A robot's mast stands on a horizontal beam and needs a diagonal brace on each side, in the plane of their common front face. Measure from the mast's centreline at the beam's top.

Both braces share one 6-32 screw at 5.7 mm left and 202.3 mm up. The left foot screw is 128 mm left and 24 mm down. The right one is 64 mm right and 8 mm down. The screw distances are therefore 257.3 and 221.6 mm. At the shared screw the right brace lies on top of the left one, and a 2 mm plate on the beam lifts its foot by as much. I want one part number for both sides.

A push at the mast's head can load the longer brace with 48 N and the shorter with 73 N, in tension or compression. The screws are 3.5 mm across. Nothing limits the ends beyond the screws, within reason. It is used indoors and handled by pupils; 40 a year.

One part has to span both 257.3 and 221.6 mm. Holes at 16 mm pitch give 256 and 224 mm, which miss by 1.3 and 2.4 mm. I therefore turn the foot hole into a slot that lets the screw move 2.5 mm either way, and both sides fit; once tight, it holds there by friction.

The part is a flat strip, 288 × 16 × 2 mm, with eighteen 3.7 mm hole positions. On the shorter side some holes stand unused beyond the crossing.

Compression decides the section. With I = 16 × 2³/12 = 10.7 mm⁴, a pin-ended strip buckles at about 111 N over 257 mm and 150 N over 222 mm. Both are about twice the load, before a small loss for the holes. Tension through a hole is only 73/(12.3 × 2) = 3 MPa.

It is laser cut from 5052-H32 sheet, brushed free of burrs and anodised. No fold is needed.

The model, in build123d:

```python
"""Brace. The origin is the middle of the strip's back face, not the mast's datum; x runs along the strip, with the slotted foot at -x."""

from build123d import *

WALL = 2
PITCH = 16
SMALL_HOLE = 3.7
RAIL = 288
STRIP_WIDTH = 16
BRACE_SLOT = 5  # the foot hole is a slot, so that one brace serves both sides


def row(length, pitch, margin):
    """Evenly spaced places along a length that is centred on zero."""
    return [margin - length / 2 + k * pitch for k in range(int((length - 2 * margin) / pitch) + 1)]


length = RAIL
slot = BRACE_SLOT

places = row(length, PITCH, PITCH / 2)
with BuildPart() as piece:
    with BuildSketch():
        RectangleRounded(length, STRIP_WIDTH, 1)
        with Locations(*[(x, 0) for x in places]):
            Circle(SMALL_HOLE / 2, mode=Mode.SUBTRACT)
        if slot:
            with Locations((places[0], 0)):
                SlotCenterToCenter(slot, SMALL_HOLE, mode=Mode.SUBTRACT)
    extrude(amount=WALL)

result = piece.part
```
